Behind the elbow of a welding robot, a curved plastic guide carries the torch's hose. It has to hang from a steel rail on top of the forearm, and your part joins the two.

Coordinates are from the elbow's axis, x forward and y up. The rail offers two M5 holes at (−50, 103) and (−35, 103). The guide takes two M4 screws at (−154, −18) and (−98, 46), and its side face is flush with the rail's. The guide's outer edge curves through (−54, 84), (−150, 43) and (−185, −48), its inner edge through (−133, −65), (−116, −10) and (−70, 33). A stiffening plate will be added outside at the rail, with a third M5 at (−46, 73). The elbow's round housing, 75 mm in radius about the axis, reaches sideways past the guide's face, so your part must stay outside it.

The hose may tug sideways with 50 N at the guide's tail, (−146, −181). Spatter lands on it. 600 a year.

The rail's face and the guide's face are flush, so a flat plate can lie across both. It is laser cut, needs no bend, and is powder coated against rust.

The plate follows the guide's curve down to y = −29, just past the lower M4 screw. The two M4 screws are then 85 mm apart and hold the guide against turning. Below them the moulded guide carries itself.

The narrowest place is the neck beside the rail, about 22 mm wide. Its inner edge passes 79 mm from the elbow's axis, nearly 4 mm clear of the round housing. A sideways pull of 50 N at the tail acts some 270 mm away, 13,500 N mm in all. The third M5 hole lies in the neck and leaves 17 × 5 mm, with a section modulus of 70 mm³. That gives about 190 MPa if I count it all as bending and ignore the stiffening plate. At 3 mm it would be 530 MPa, more than S355 bears, so the plate is 5 mm thick. The holes are 4.5 and 5.5 mm.

CAD program (CadQuery, mm):

```python
"""Guide cheek."""

import cadquery as cq

CLEAR = {3: 3.4, 4: 4.5, 5: 5.5, 6: 6.6, 8: 9, 10: 11, 16: 18}
RAIL_ENDS = (-57, 272)
GUIDE_SCREWS = [(-154, -18), (-98, 46), (-152, -86), (-144, -154), (-147, -124)]  # all the guide's screws; only the first two pass through this plate
CHEEK_T, CHEEK_SCREWS = 5, [(-50, 103), (-35, 103), (-46, 73)]  # two in the rail, one for the stiffening plate
CHEEK_OUTLINE = [(-30, 109), (RAIL_ENDS[0], 113), (RAIL_ENDS[0], 85), (-149, 45), (-183, -29), (-138, -29), (-113, 8), (-70, 40), (-50, 62), (-18, 87)]

c = CHEEK_OUTLINE
result = (
    cq.Workplane("XY")
    .moveTo(*c[0])
    .lineTo(*c[1])
    .lineTo(*c[2])
    .threePointArc(c[3], c[4])
    .lineTo(*c[5])
    .threePointArc(c[6], c[7])
    .lineTo(*c[8])
    .lineTo(*c[9])
    .close()
    .extrude(CHEEK_T)
    .faces("<Y")
    .edges("|Z")
    .fillet(10)
    .faces(">Z")
    .workplane(origin=(0, 0, 0))
    .pushPoints(GUIDE_SCREWS[:2])
    .hole(CLEAR[4])
    .pushPoints(CHEEK_SCREWS)
    .hole(CLEAR[5])
)
```
